- An electromagnetic lock holds each door of a pass box shut. This part anchors the lock behind the thin door frame.
- Datum: the lock's centre and the back of the frame, which is 1.2 mm thick.
- The frame has a cut-out 30 wide and 119 high for the lock's face and ears.
- Behind it the lock's case is 28 wide and 89 high. It goes in from the doorway and needs 1 mm all round for sealant.
- The ears are held by two M4 screws, 51.5 above and below the datum.
- Load: 800 N straight out toward the door, shared by the two screws.
- Room: the chamber wall stands 22.8 to one side. A door switch 12 across sits 95 below.
- The rear faces an air duct; 15 to 30 °C.
- Two per cabinet, 1200 a year.

Each screw pulls with 400 N, and the frame's 1.2 mm would give M4 fewer than two turns. A plate 5 thick gives seven. I laser cut it from 304, then drill and tap both holes in a jig, so that they match the lock.

The plate is a frame of 40 x 130 with an opening of 30 x 91, which is the case plus 1 mm all round. It is larger than the cut-out in front of it by 5 at each side and 5.5 at each end. The magnet's pull therefore presses it against the back of the door frame, and the welds don't carry the load alone.

The ends are the loaded parts. Taken as a bar 30 long between the cut-out's sides, with 15.5 x 5 left beside the thread, each sees 400 x 30 / 4 = 3000 Nmm, or about 46 MPa. That is low for 304.

At 20 from the centre, the edge clears the chamber wall by 2.8. The lower end stops 24 above the door switch.

CAD program (CadQuery, mm):

```python
"""Lock seat. Welded behind the door frame; the lock's ears are screwed onto it."""

import cadquery as cq

PLATE_R = 3
MAGNET = (28, 62, 27)
MAGNET_SCREW = 51.5
LOCK_CASE_L = 89
LOCK_PLAY = 1
LOCK_SEAT = (40, 130, 5)
LOCK_THREAD = 4
BOTH = (-1, 1)
LOCK_HOLES = [(0, j * MAGNET_SCREW) for j in BOTH]

wide, long, thick = LOCK_SEAT

opening = (
    cq.Workplane("XY")
    .rect(MAGNET[0] + 2 * LOCK_PLAY, LOCK_CASE_L + 2 * LOCK_PLAY)
    .extrude(thick)
    .edges("|Z")
    .fillet(PLATE_R)
)

result = (
    cq.Workplane("XY")
    .rect(wide, long)
    .extrude(thick)
    .edges("|Z")
    .fillet(PLATE_R)
    .cut(opening)
    .cut(cq.Workplane("XY").pushPoints(LOCK_HOLES).circle(LOCK_THREAD / 2).extrude(thick))
)
```
